We need the piece that joins a square motor to a round gearbox flange and carries the rotor's front bearing. Measure from the gearbox face, positive toward the motor.

Gearbox: 115 mm face with its own O-ring, 48 H7 bore 11 mm deep, four M5 threads on a 96 mm circle at 60, 120, 240 and 300 degrees. Long bolts reach them from the motor's rear.
Motor housing: face at 47.2 mm, crowned square 124.4 mm across and 114 at the corners, 119 mm recess 5.5 deep, M5 threads on a 102 mm square.
Rotor: 6204 bearing from 9.5 to 23.5 mm, clamped by a plate with three M4 screws on a 58 mm circle; a 32 mm lock nut in front of it; a 17 × 40 × 7 seal on a track from −17 to 2.5 mm.

Thrust reaches 650 N either way. Rotor and stator are 0.6 mm apart. Hosed down, IP66, 3,000 a year.

A shape that swells from a 115 mm circle into a crowned square would be slow to mill from solid, and 3,000 a year pays for a die. So it is cast in A380, then turned from both ends, drilled and powder coated.

The bearing seat and the 119 mm spigot both open toward the motor, so one chucking cuts them and keeps the rotor central in its 0.6 mm gap. The hub ends 0.17 mm short of the bearing, so the clamping plate always presses on the ring. The way in front of the bearing is 41 mm, which passes the lock nut.

The seal sits inside the 48 mm pilot, which leaves 2.4 mm of wall under its O-ring groove. A second groove seals the rear spigot. Corner ears 4.5 mm thick take the M5 housing screws from the front. The 6 mm holes for the long bolts are countersunk to catch their tips.

CAD program (CadQuery, mm):

```python
"""Adapter."""

import math
import cadquery as cq

STOCK, CAST_R = 0.5, 0.8  # on the machined faces and in the corners of die castings
PLAY = 0.04  # of a spigot in its bore
LEAD_IN = 0.5
SEAM = 0.4
INPUT_FACE = 98.8
FLANGE_D = 115
CORNER_BORE = 8.6
MOTOR_HALF, MOTOR_CORNER, MOTOR_CORNER_R = 62.2, 57, 2.5  # crowned square: at the middle of a side, at a corner
MOTOR_DRAFT = 0.6
HOUSING_Y = 146
ADAPTER_LENGTH = HOUSING_Y - INPUT_FACE
EAR, COLLAR, BELLY, BELL_R = 4.5, 5.5, (62.2, 21), 64.5  # adapter: corner thickness, round length, (r, z) on the swell, radius at the corners
EAR_R = 1  # on the edge of its square
TIE_HALF = 51
TIES = [(x, y) for x in (-TIE_HALF, TIE_HALF) for y in (-TIE_HALF, TIE_HALF)]
TAPS = {2.5: (0.45, 2.05), 3: (0.5, 2.5), 4: (0.7, 3.3), 5: (0.8, 4.2), 6: (1, 5), 8: (1.25, 6.8), 10: (1.5, CORNER_BORE)}
FRONT_BEARING = (20, 47, 14)
INPUT_SEAL = (17, 40, 7)
FRONT_SEAT_D = FRONT_BEARING[1] + 0.015
HUB_WALL = 4
PILOT_D = 48
PILOT_LENGTH = 10
PILOT_ORING = (45, 2)
SPIGOT_ORING = (116, 1.5)
GROOVE_DEPTH, GROOVE_WIDTH = 0.78, 1.4  # of an O-ring's groove, in cords
FLANGE_SCREW_R = 48
FLANGE_SCREW_ANGLES = (60, 120, 240, 300)
THROUGH_HOLE = 6
THROUGH_SINK = 8
ADAPTER_WEB, ADAPTER_ROOM_R, NUT_WAY, SEAL_WAY = 4, 56.3, 41, 36  # ways: inside the shoulders of the front bearing and of the input seal
FRONT_SEAT, NIP = 9.5, 0.17  # the outer ring stands so far proud, and 0.05 at its least width: the retainer always clamps it
FRONT_HUB = FRONT_SEAT + FRONT_BEARING[2] - NIP
RETAINER_D = 72
RETAINER_SCREW_R = 29
RETAINER_SCREW_ANGLES = (90, 210, 330)
RETAINER_THREAD_DEPTH = 10
BOSS_CORE = (5, 8)  # the retainer's bosses are cored from the front: diameter, depth
SPIGOT_D, SPIGOT_LENGTH = 119, 5


def slope(degrees):
    return math.tan(math.radians(degrees))


def polar(r, degrees):
    return r * math.cos(math.radians(degrees)), r * math.sin(math.radians(degrees))


def corner_angle(a, b, opposite):
    """The angle between the sides a and b of a triangle, in degrees."""
    return math.degrees(math.acos((a**2 + b**2 - opposite**2) / (2 * a * b)))


def drafted(arcs, z, length, angle):
    """An outline drawn from z over a length, up or down, narrowing by a draft angle.

    Its arcs are (centre, radius, start angle, end angle), counterclockwise round it; hollow ones run clockwise.
    """
    def outline(height, inset):
        edges = []
        for centre, radius, start, end in arcs:
            r = radius - math.copysign(inset, end - start)
            points = [cq.Vector(*centre, height) + cq.Vector(*polar(r, a)) for a in (start, (start + end) / 2, end)]
            edges.append(cq.Edge.makeThreePointArc(*points))
        return cq.Wire.assembleEdges(edges)

    return cq.Workplane(obj=cq.Solid.makeLoft([outline(z, 0), outline(z + length, abs(length) * slope(angle))], True))


def motor_outline():
    """The motor's square with its crowned sides."""
    rise = MOTOR_HALF - MOTOR_CORNER
    crown = (MOTOR_CORNER**2 + rise**2) / (2 * rise)
    back, reach = crown - MOTOR_HALF, crown - MOTOR_CORNER_R
    corner = (math.sqrt(2 * reach**2 - back**2) - back) / 2  # x and y of the centre of a corner's radius
    turn = math.degrees(math.asin(corner / reach))
    arcs = []
    for angle in range(0, 360, 90):
        arcs.append((polar(-back, angle), crown, angle - turn, angle + turn))
        arcs.append((polar(corner * math.sqrt(2), angle + 45), MOTOR_CORNER_R, angle + turn, angle + 90 - turn))
    return arcs


def hub_outline():
    """The front bearing's hub with the bosses of the retainer's screws."""
    hub_r, boss_r, hollow_r = FRONT_BEARING[1] / 2 + HUB_WALL, 4.3, 1
    a = corner_angle(RETAINER_SCREW_R, hub_r + hollow_r, boss_r + hollow_r)
    b = corner_angle(RETAINER_SCREW_R, boss_r + hollow_r, hub_r + hollow_r)
    arcs = []
    for angle in RETAINER_SCREW_ANGLES:
        arcs.append((polar(hub_r + hollow_r, angle - a), hollow_r, angle - 180 - a, angle - 360 + b))
        arcs.append((polar(RETAINER_SCREW_R, angle), boss_r, angle - 180 + b, angle + 180 - b))
        arcs.append((polar(hub_r + hollow_r, angle + a), hollow_r, angle + 360 - b, angle + 180 + a))
        arcs.append(((0, 0), hub_r, angle + a, angle + 120 - a))
    return arcs


def revolved(section):
    return cq.Workplane("XZ").placeSketch(section).revolve(360, (0, 0, 0), (0, 1, 0))


def adapter_body():
    ear_z = ADAPTER_LENGTH - EAR
    points = [(FLANGE_D / 2, COLLAR), (FLANGE_D / 2 - 0.1, -STOCK), (0, -STOCK), (0, ADAPTER_LENGTH + STOCK), (90, ADAPTER_LENGTH + STOCK),
              (90, ear_z), (BELL_R, ear_z)]
    section = cq.Sketch()
    for start, end in zip(points, points[1:]):
        section = section.segment(start, end)
    section = (
        section.arc((BELL_R, ear_z), BELLY, (FLANGE_D / 2, COLLAR))
        .assemble()
        .vertices(cq.selectors.NearestToPointSelector((BELL_R, ear_z, 0)))
        .fillet(1.5)
        .reset()
    )
    body = revolved(section).intersect(drafted(motor_outline(), ADAPTER_LENGTH + STOCK, -ADAPTER_LENGTH - 2, MOTOR_DRAFT))
    # the lower edge of the square's sides
    return (
        body.faces("not %PLANE")
        .filter(lambda f: f.BoundingBox().zmax > ADAPTER_LENGTH)
        .edges()
        .filter(lambda e: e.BoundingBox().zmax < ADAPTER_LENGTH)
        .fillet(EAR_R)
    )


def turned(points, rounded=(), radius=CAST_R):
    """A turned shape, from (r, z) points; rounded: which of them take the radius."""
    section = cq.Sketch().polygon([*points, points[0]])
    for k in rounded:
        section = section.vertices(cq.selectors.NearestToPointSelector((*points[k], 0))).fillet(radius).reset()
    return revolved(section)


def ring(bore, outside, start, end):
    return turned([(bore / 2, start), (outside / 2, start), (outside / 2, end), (bore / 2, end)])


def cone(d, z, length, draft, rounded=(), radius=CAST_R):
    """What a core pin leaves open: d across at z, narrowing over its length."""
    return turned([(0, z), (d / 2, z), (d / 2 - abs(length) * slope(draft), z + length), (0, z + length)], rounded, radius)


def boss(d, z, length, draft):
    """A cast boss that stands on z with a flared foot."""
    way = math.copysign(1, length)
    foot = [(0, z - 0.2 * way), (d / 2 + 0.9, z - 0.2 * way), (d / 2 + 0.9, z), (d / 2, z)]
    return turned([*foot, (d / 2 - abs(length) * slope(draft), z + length), (0, z + length)], (3,))


def drill_depth(d, depth):
    return depth + 2 * TAPS[d][0]


def tapped(d, depth):
    core, deep = TAPS[d][1] / 2, drill_depth(d, depth)
    return turned([(0, 0), (d / 2, 0), (d / 2, -depth), (core, -depth), (core, -deep), (0, -deep - core * slope(20))])


def seat(d, depth, clear=2):
    """A bore with a lead-in."""
    return turned([(0, clear), (d / 2 + LEAD_IN, clear), (d / 2 + LEAD_IN, 0), (d / 2, -LEAD_IN), (d / 2, -depth), (0, -depth)])


def oring_groove(oring, d, middle):
    cord = oring[1]
    return ring(d - 2 * GROOVE_DEPTH * cord, d + 2, middle - GROOVE_WIDTH * cord / 2, middle + GROOVE_WIDTH * cord / 2)


FLANGE_SCREWS = [polar(FLANGE_SCREW_R, a) for a in FLANGE_SCREW_ANGLES]
RETAINER_SCREWS = [polar(RETAINER_SCREW_R, a) for a in RETAINER_SCREW_ANGLES]
PILOT_GROOVE, SPIGOT_GROOVE = -PILOT_LENGTH / 2 + 0.5, 2.1
INPUT_SEAL_FLOOR = -PILOT_LENGTH + INPUT_SEAL[2] + 0.3
SPIGOT_LEAD = (0.5, 1.2)  # radial, axial


def spigot_cut(d, face, length):
    """What the lathe takes off round a spigot that stands on a face; its end has a lead-in."""
    r, way, end = (d - PLAY) / 2, math.copysign(1, length), face + length
    return turned([(r, face), (95, face), (95, end + way), (0, end + way), (0, end), (r - SPIGOT_LEAD[0], end), (r, end - way * SPIGOT_LEAD[1])])


def adapter_casting():
    rear, top = ADAPTER_LENGTH + STOCK, ADAPTER_LENGTH + SPIGOT_LENGTH + STOCK
    bearing, seal, nose = FRONT_BEARING[1] / 2 - STOCK, INPUT_SEAL[1] / 2 - STOCK, -PILOT_LENGTH - STOCK
    casting = (
        adapter_body()
        .union(boss(SPIGOT_D + 2 * STOCK + 0.3, rear, top - rear, 2))
        .union(boss(PILOT_D + 2 * STOCK + 0.4, -STOCK, -PILOT_LENGTH, 1.5))
        .cut(cone(2 * ADAPTER_ROOM_R, top, ADAPTER_WEB - top, 1.5, (2,), 2))
        .union(drafted(hub_outline(), ADAPTER_WEB, FRONT_HUB + STOCK - ADAPTER_WEB, 2))
    )
    for x, y in RETAINER_SCREWS:
        casting = casting.cut(cone(BOSS_CORE[0], -STOCK, BOSS_CORE[1], 4).translate((x, y, 0)))
    return casting.cut(
        turned([(0, nose), (seal + 0.1, nose), (seal - 0.2, INPUT_SEAL_FLOOR - STOCK), (SEAL_WAY / 2, INPUT_SEAL_FLOOR - STOCK),
                (SEAL_WAY / 2 + 0.1, -1), (NUT_WAY / 2 - 0.4, -1), (NUT_WAY / 2, FRONT_SEAT + STOCK), (bearing - 0.3, FRONT_SEAT + STOCK),
                (bearing + 0.1, FRONT_HUB + STOCK), (0, FRONT_HUB + STOCK)], (2, 5, 7))
    )


def make_adapter():
    input_seat = seat(INPUT_SEAL[1], INPUT_SEAL_FLOOR + PILOT_LENGTH).rotate((0, 0, 0), (1, 0, 0), 180)
    adapter = (
        adapter_casting()
        .cut(spigot_cut(PILOT_D, 0, -PILOT_LENGTH))
        .cut(oring_groove(PILOT_ORING, PILOT_D, PILOT_GROOVE))
        .cut(turned([(FLANGE_D / 2 - SEAM, 0), (FLANGE_D / 2 + 1, 0), (FLANGE_D / 2 + 1, SEAM + 1)]))
        .cut(spigot_cut(SPIGOT_D, ADAPTER_LENGTH, SPIGOT_LENGTH))
        .cut(oring_groove(SPIGOT_ORING, SPIGOT_D, ADAPTER_LENGTH + SPIGOT_GROOVE))
        .cut(input_seat.translate((0, 0, -PILOT_LENGTH)))
        .cut(ring(0, RETAINER_D + 2, FRONT_HUB, FRONT_HUB + 1))
        .cut(seat(FRONT_SEAT_D, FRONT_HUB - FRONT_SEAT).translate((0, 0, FRONT_HUB)))
    )
    for x, y in RETAINER_SCREWS:
        adapter = adapter.cut(tapped(4, RETAINER_THREAD_DEPTH).translate((x, y, FRONT_HUB)))
    return (
        adapter.copyWorkplane(cq.Workplane("XY", origin=(0, 0, ADAPTER_WEB)))
        .pushPoints(FLANGE_SCREWS)
        .cskHole(THROUGH_HOLE, THROUGH_SINK, 90, ADAPTER_WEB + 1)
        .copyWorkplane(cq.Workplane("XY", origin=(0, 0, ADAPTER_LENGTH)))
        .pushPoints(TIES)
        .hole(5.5)
    )


result = make_adapter()
```
